Behind the feed screw of a barn robot, fine feed would slip under the floor plate, so something must wipe the alley there. Heights are from the alley, and y is from the robot's centreline, positive toward the fence. The part hangs on the floor plate's upright front edge, from z 40 to 59, by six M6 screws at z 49.5. They start at y -330 and follow every 152 mm to y 430. A 3 mm steel bar clamps it from the front. On the fence side it ends inside a skin at y 457. On the other side a wall's inner face stands at y -370, with its lower edge at z 40. It slides over rough concrete at 7 m/min, past lumps of 30 mm, from -10 to 40 °C. We use 60 a year.

It has to yield to lumps and still stand up to loose feed, so I cut it from 8 mm EPDM sheet, which stays flexible at -10 °C. A flat outline needs no mould.

The strip reaches from the floor plate's top down to z 2. The 2 mm gap keeps it from rubbing all the time on level concrete. Below the steel, 38 mm hangs free, so a 30 mm lump bends it back.

At the fence side it ends 2 mm inside the skin. At the other end the full height stops 2 mm short of the wall. Below z 39 a lip runs on 8 mm under the wall, so only a 1 mm slit, between lip and wall, is left open at that corner. Six 6.6 mm holes take the screws.

CAD program (build123d, mm):

```python
"""Scraper, drawn lying flat: x is the place across the robot from its centreline (the brief's y), y is the height above
the alley (the brief's z), and z runs forward from the floor plate's edge."""

from build123d import *

FLOOR_T = 19.05
SKIN_T = 3.42
CLEAR = {3: 3.4, 4: 4.5, 5: 5.5, 6: 6.6, 8: 9, 10: 11, 12: 13.5}  # ISO 273, medium
HALF = 460  # over the side plates
SKIN_Y = HALF - SKIN_T
GROUND = 40
FLOOR_TOP = GROUND + FLOOR_T
WALL_Y = 370  # the walls' inner faces
SCRAPER_T, SCRAPER_BOLTS, SCRAPER_FROM = 8, range(-330, 431, 152), -378


def holes(d, points):
    with Locations(*points):
        Circle(d / 2, mode=Mode.SUBTRACT)


def outline(*points, mode=Mode.ADD):
    area = sum(a[0] * b[1] - b[0] * a[1] for a, b in zip(points, (*points[1:], points[0])))
    Polygon(*(points if area > 0 else points[::-1]), align=None, mode=mode)


with BuildPart() as scraper:
    with BuildSketch():
        outline((SCRAPER_FROM, 2), (SKIN_Y - 2, 2), (SKIN_Y - 2, FLOOR_TOP), (2 - WALL_Y, FLOOR_TOP), (2 - WALL_Y, GROUND - 1), (SCRAPER_FROM, GROUND - 1))
        holes(CLEAR[6], [(y, GROUND + FLOOR_T / 2) for y in SCRAPER_BOLTS])
    extrude(amount=SCRAPER_T)

result = scraper.part
```
